A pair of household scissors has a riveted pivot that needs covering on both sides, to keep dirt out and look tidy.

- Height is measured from the blade's outer face.
- The cap holds on a metal rim 9 mm across, from 1 to 1.8 mm up. Beneath the rim the neck is 7 mm across.
- At the rear the rim is a standard M4 washer, which may be as small as 8.64 mm, and a rolled tail 5.7 mm across rises to 2.35 mm.
- One blade turns under the rear cap, so the cap must not rub. The blade is about 16 mm wide there.
- Top no higher than 3.5 mm.
- No working load; it must survive handling and rinsing.
- Fitted by a straight push at the end of the line.
- Two per pair, 1,000,000 a year, for as little money as possible.

With no load to carry and a push fit wanted, a thin PP moulding that snaps on is enough, and one shape serves both sides. It is 10.5 mm across, with an even 0.7 mm wall and a shallow dome that clears the rolled tail. Its rim sits 0.15 mm above the blade, so nothing rubs.

Three lugs, each 30 degrees long, reach 0.45 mm under the metal rim and pass outside the 7 mm neck with 0.55 mm to spare. Short lugs let the skirt flex between them. A lead-in spreads them on the way down, and a step above the rim stops the cap.

The backs of the lugs slope at 45 degrees. They draw the cap home on a rim slightly off size, and strip off the core without being shaved, as a square catch would be. The hold is softer for it. On the smallest washer the cap can slide 0.2 mm sideways, which brings the washer's far edge to 4.12 mm from the cap's axis. Lugs that reached only 0.3 mm would end at 4.2 mm, so one would come free by 0.08 mm and the cap could be lifted off in handling. At 0.45 mm they end at 4.05 mm, and every lug stays 0.07 mm under even then. The price is a lead-in only 0.35 mm high and steeper than the backs, so the cap goes on with a firm push from a small press. The skirt stretches by about 5% as the lugs pass, which PP recovers from. The cap can still rock a little, which I accept on a cover.

CAD program (FreeCAD, mm):

```python
"""Cap, dome up, with its open rim on z = 0, which is 0.15 mm above the blade's outer face.

RIM_Z and CAP_Z are measured from the blade's inner face.
"""

from math import cos, radians, tan
import FreeCAD as App
import Part
from FreeCAD import Vector

BLADE_T = 2
LINER_T = 11
RIM_D = 9
RIM_T = 0.8
SLIP_T = 1
RIM_Z = BLADE_T + SLIP_T
CAP_D, CAP_R = 10.5, 1
CAP_Z = BLADE_T + 0.15  # clear of the blade
CAP_H, CAP_SIDE, CAP_WALL, CAP_DRAFT = LINER_T / 2 - CAP_Z, 2.4, 0.7, 1
# The barb still holds the smallest washer, 8.64 across, when the cap has slid against it
LUGS, LUG_ARC, BARB, LEAD_H, LEDGE = 3, 30, 0.45, 0.35, 0.6

rim, under, over = RIM_D / 2, RIM_Z - CAP_Z, RIM_Z + RIM_T - CAP_Z
crest, back = rim - BARB, rim + CAP_WALL / 2
shoulder = CAP_D / 2 - CAP_SIDE * tan(radians(CAP_DRAFT))

# the dome is level at the axis and meets the side at the shoulder
rise = CAP_H - CAP_SIDE
dome_r = (shoulder**2 + rise**2) / (2 * rise)

origin, axis = Vector(0, 0, 0), Vector(0, 0, 1)

points = [(back, 0), (back, over + LEDGE), (rim - LEDGE, over + LEDGE), (rim - LEDGE, over), (rim, over),
          (rim, under), (crest, under - BARB), (crest, LEAD_H), (CAP_D / 2 - CAP_WALL, 0), (back, 0)]
lug = Part.Face(Part.makePolygon([Vector(x, 0, z) for x, z in points])).revolve(origin, axis, LUG_ARC)


def domed(inset):
    """Solid dome, inset from the outside of the cap but still standing on z = 0."""
    foot = CAP_D / 2 - inset / cos(radians(CAP_DRAFT))
    height = 2 * CAP_H
    side = Part.makeCone(foot, foot - height * tan(radians(CAP_DRAFT)), height)
    ball = Part.makeSphere(dome_r - inset, Vector(0, 0, CAP_H - dome_r))
    body = side.common(ball).Solids[0]
    top = CAP_H - inset
    edges = [e for e in body.Edges if all(1e-6 < v.Z < top - 1e-6 for v in e.Vertexes)]
    return body.makeFillet(CAP_R - inset, edges)


# the seam of the round faces runs behind the middle of the first lug
part = domed(0).cut(domed(CAP_WALL)).rotated(origin, axis, LUG_ARC / 2)
for i in range(LUGS):
    part = part.fuse(lug.rotated(origin, axis, i * 360 / LUGS))

result = part.removeSplitter()
Part.show(result)
```
